The underside of a tracked tank cleaning robot's frame needs closing. The frame is two upright side walls, inner faces 178 mm apart. Distances run forward from the rear sprocket axis, heights from the floor.
- Joins both walls. Their lower edges run from 100 high at -190, down to 55 between -92 and 546, and up to 110 at 590.
- Meets a tail plate whose front face is at -182 and lower edge 102 high.
- Closes the frame's front up to about 215 high. A suction hose with its clamp dips into the middle there and needs 110 mm of width above 155.
- Hands must reach motor valves at 40 to 80 and bolts at 113, through an opening around 150; a removable lid will cover that opening.
- Sludge that falls in must wash out.
- A lump between the walls may carry 1.0 kN on the solid plate.
- Wet, abrasive sludge. 40 a year.

One sheet can be floor, tail slope and front wall, which saves seams that would trap sludge. I laser cut it from 6 mm 304 and give it three bends of 8 mm inside radius. It is 178 wide, to fit between the walls. Its underside sits at 61, 6 mm above the walls' edges, and that step is the land for the weld.

Four slots of 130 x 30 lie across the floor, so water sweeps most of the width. Between the hand opening and the slot ahead of it, 50 mm of plate is left. With 1.0 kN in mid-span and welded ends, the moment is 1,000 x 178/8 = 22 N m, over 300 mm³: 74 MPa, against a yield of 210.

The hand opening is 150 x 110 with 15 mm corners. Six M6 threads round it hold the lid, so no loose nuts are needed inside. The front wall has a notch 110 wide down to 155 for the hose, with 20 mm corners.

The part in CadQuery (millimetres):

```python
"""Belly."""

import cadquery as cq

SIDES = (-1, 1)  # right, left
INNER_Y = 89
FLOOR_Z = 55
TAIL_X = -190
NOSE_X = 590
TAIL_Z, TAIL_T, BELLY_T, BELLY_BEND, WELD_LAND = 102, 8, 6, 8, 6
BELLY_Z = FLOOR_Z + WELD_LAND
BELLY_PATH = [(TAIL_X + TAIL_T, TAIL_Z + 3), (-90, BELLY_Z), (543, BELLY_Z),
              (NOSE_X - WELD_LAND, 112), (NOSE_X - WELD_LAND, 215)]
LIP_NOTCH = (110, 60)  # clears the suction hose and its clamp where they dip in
DRAIN, DRAIN_X = (30, 130), (-50, 290, 400, 505)  # sludge is hosed out through these
HATCH_X = 150
HATCH = (150, 110)
HATCH_LAP = 20
HATCH_SCREWS = [(HATCH_X + a * (HATCH[0] + HATCH_LAP) / 2, b * (HATCH[1] + HATCH_LAP) / 2) for a in (-1, 0, 1) for b in SIDES]


def far_face(path, thickness):
    """The corners of the far face of a sheet that lies to the left of path."""
    points = [cq.Vector(*p) for p in path]
    ways = [(b - a).normalized() for a, b in zip(points, points[1:])]
    far = []
    for point, before, after in zip(points, ways[:1] + ways, ways + ways[-1:]):
        along = (before + after) * (thickness / (1 + before.dot(after)))
        far.append((point.x - along.y, point.y + along.x))
    return far


def folded(path, thickness, bend, half_width):
    """That sheet, with every bend to the left; bend is the inside radius."""
    far = far_face(path, thickness)
    sheet = cq.Workplane("XZ").polyline(path + far[::-1]).close().extrude(half_width, both=True)
    for corners, radius in ((path, bend + thickness), (far, bend)):
        for x, z in corners[1:-1]:
            sheet = sheet.edges(cq.selectors.NearestToPointSelector((x, 0, z))).fillet(radius)
    return sheet


hatch = (
    cq.Workplane("XY")
    .box(*HATCH, BELLY_T, centered=(True, True, False))
    .edges("|Z").fillet(15)
    .translate((HATCH_X, 0, BELLY_Z))
)

lip_notch = (
    cq.Workplane("XY")
    .box(2 * BELLY_T, LIP_NOTCH[0], 2 * LIP_NOTCH[1])
    .edges("|X").fillet(20)
    .translate((BELLY_PATH[-1][0], 0, BELLY_PATH[-1][1]))
)

belly = (
    folded(BELLY_PATH, BELLY_T, BELLY_BEND, INNER_Y)
    .copyWorkplane(cq.Workplane("XY", origin=(0, 0, BELLY_Z)))
    .pushPoints([(x, 0) for x in DRAIN_X])
    .slot2D(DRAIN[1], DRAIN[0], 90)
    .cutBlind(BELLY_T)
    .pushPoints(HATCH_SCREWS)
    .circle(6 / 2)  # M6
    .cutBlind(BELLY_T)
    .cut(hatch)
    .cut(lip_notch)
)

result = belly
```
